The motor of our flying wing sits behind a small plywood box on top of a pylon. This piece closes the box above and braces the motor's plate.

Positions are y aft from the nose and z up from the keels' soles. The pylon's two side plates are 3 mm thick, 44 mm apart inside and end at z = 210; their outer faces must stay unbroken. The motor's plate has its front face at y = 173 and its top at z = 208. The front wall leans back 19°, and its rear face ends at the top at y = 155.9, z = 207.1. Motor screws and washers reach up to z = 203.2. In a hard stop the motor's plate pushes forward on this piece with 7 N. 20 a year, used outdoors.

The piece is a short strut and lid in one, so a flat plate does both. I rout it from 3 mm plywood. With its top at z = 208 its underside is at 205, which clears the washers by 1.8 mm.

It is 44 mm wide and 16.8 mm long, from the motor's plate to the top of the leaning wall. The front edge is cut square, because a router cuts it that way in one pass. It stops 0.3 mm short of the wall's top edge, and glue fills the wedge-shaped gap, 1 mm at its widest.

A 7 mm tab on each side reaches only 1.2 mm into the side plate, so the pocket for it can be blind and the outside stays whole. 7 N on a 44 × 3 mm edge is 0.05 MPa.

CAD program (OpenSCAD, mm):

```openscad
// Pod roof. y runs aft from its front edge and z up from its underside; the origin lies at y = 156.2, z = 205 in the aircraft.

$fn = 96;

TAB_PLAY = 0.3;
ROOT_X = 25;
PLY = 3;
FIREWALL_T = 4;
BAY = ROOT_X - PLY;  // half the width between the plates
PYLON_FRONT = 146.5;
RAKE = 19;
// corners are relieved for this cutter; the pylon's mortises are blind
CUTTER_D = 2;
MORTISE = 1.5;
POD_Z = 189;
BOX_TOP = 208;
BOX_REAR = 177;
SHORT_TAB = 7;
eps = 0.01;

function pylon_front(z) = PYLON_FRONT + (z - POD_Z) * tan(RAKE);

ROOF_FRONT = pylon_front(BOX_TOP) + PLY / cos(RAKE);
ROOF_L = BOX_REAR - FIREWALL_T - ROOF_FRONT;

// Cutter relief at the +x, +y corner of a tab centred on the origin.
module relief(tab) {
    translate([BAY - 0.1 * CUTTER_D, tab / 2 + 0.55 * CUTTER_D])
        circle(0.55 * CUTTER_D);
    translate([BAY - 0.2 * CUTTER_D, tab / 2 - eps])
        square([0.2 * CUTTER_D + eps, 1.1 * CUTTER_D + eps]);
}

// A plate as wide as the bay, from y = 0 aft, with tabs centred at these y on both edges.
module tabbed(height, tabs, tab, reach) {
    difference() {
        translate([-BAY, 0])
            square([2 * BAY, height]);
        for (y = tabs, i = [0, 1], j = [0, 1])
            translate([0, y])
                mirror([i, 0, 0])
                    mirror([0, j, 0])
                        relief(tab);
    }
    for (y = tabs)
        translate([0, y])
            square([2 * (BAY + reach - TAB_PLAY), tab], center = true);
}

linear_extrude(height = PLY)
    tabbed(ROOF_L, [ROOF_L / 2], SHORT_TAB, MORTISE);
```
